Job: stand a pneumatic swivel unit upright on the base plate of a gripper. Two of these brackets hold each unit, one at either side, and a gripper has two units: 400 brackets a year.

Datum is the line where the plane of the unit's flat side meets the base plate, at the middle of the hole pattern. The unit itself is held 2 mm clear of the plate.

- Unit: four M8 threads in its side, 22 mm left and right, 39 and 93 mm up.
- Base plate: 10 mm thick, four M8 threads 22 mm left and right, 28 and 54 mm out from the unit's side. The plate ends 73 mm out, and 37 mm beyond the middle towards the hook.

The unit turns a hook arm with up to 160 N m about an axis square to its side, and the pair of brackets takes the reaction. Keep them light, since they ride on the robot's arm.

The torque acts in the plane of the unit's side, so a flat upright leg takes it on edge, where it is stiffest. An angle with two plain legs is enough: 110 mm up and 66 mm out, both 10 mm thick, 70 mm long. It stays inside the base plate's edges.

Each bracket takes 80 N m. Over screws 44 mm apart that is 80 / 0.044 = 1.8 kN on a pair of M8, a light load for them. All eight holes are 9 mm clearance holes, which lets the unit be set straight before tightening. With 10 mm legs, M8 × 20 screws reach 10 mm into their threads.

Milled from 6061-T6, a bracket weighs about 0.3 kg, a third of a steel one. Milling also squares the two outer faces to each other, and these decide how upright the unit stands.

CAD program (CadQuery, mm):

```python
"""Swivel bracket."""

import cadquery as cq

SIDE = cq.Plane.named("XZ")  # x along the bracket, y up, z towards the unit


def corners(x, y, about=(0, 0)):
    return [(about[0] + i * x, about[1] + j * y) for i, j in ((1, 1), (-1, 1), (-1, -1), (1, -1))]


BRACKET_LONG = 70
BRACKET_HIGH = 110
BRACKET_FOOT = 66
BRACKET_T = 10
BRACKET_SIDE_HOLES, BRACKET_FOOT_HOLES = corners(22, 27, (0, 66)), corners(22, 13, (0, 41))


t = BRACKET_T
bracket = (
    cq.Workplane("YZ")
    .polyline([(0, 0), (BRACKET_FOOT, 0), (BRACKET_FOOT, t), (t, t), (t, BRACKET_HIGH), (0, BRACKET_HIGH)])
    .close()
    .extrude(BRACKET_LONG / 2, both=True)
)
foot_holes = cq.Workplane("XY").pushPoints(BRACKET_FOOT_HOLES).circle(9 / 2).extrude(t)
side_holes = cq.Workplane(SIDE).pushPoints(BRACKET_SIDE_HOLES).circle(9 / 2).extrude(-t)

result = bracket.cut(foot_holes).cut(side_holes)
```
